Design the end wall against which a track's recoil spring pushes. It closes the rear end of a square guide tube, 60 mm outside, with 4.8 mm walls and outer corners of 9.6.

On the inside, a spring cup 45 mm across lies on it, centred on the tube's axis. A 16 mm screw passes through on that axis. It turns when the track is tensioned, slides 11.7 mm when the spring yields, and must not bind. On the outside, its head rests on a washer of 17 x 30.

At rest the spring, which stands between the cup and a collar on the screw, squeezes the wall between cup and washer with up to 7.9 kN. When a stone jams the track, the head lifts off and the cup pushes the wall away from the tube with 11.4 kN. Mud and rain reach it. 600 a year.

The hard case is the jammed stone, which tries to push the wall off the tube, so the weld matters as much as the plate.

The plate is 56 square, 2 mm inside the tube's outline on each side, and its corners of radius 7 follow the tube's. That leaves an even step for a fillet weld all round. A 2 mm fillet has a throat of 1.4, and over about 212 mm it sees 11,400 / (212 x 1.4) = 38 MPa.

The cup reaches to within 3 mm of the tube's inner wall, so most of the load crosses the plate as shear: 11,400 / (π x 45 x 8) = 10 MPa at 8 thick. I estimate bending near 100 MPa, still to be tested. S235 carries that.

A 17 mm hole lets the screw float. The piece is laser-cut and tumbled.

CAD program (CadQuery, mm):

```python
"""Thrust plate."""

import cadquery as cq

PLATE = 8
GUIDE_TUBE = 60
THRUST_HOLE_D = 17

side = GUIDE_TUBE - 4

result = (
    cq.Workplane("XY")
    .rect(side, side)
    .extrude(PLATE)
    .edges("|Z")
    .fillet(7)
    .faces(">Z")
    .workplane(origin=(0, 0, PLATE))
    .hole(THRUST_HOLE_D)
)
```
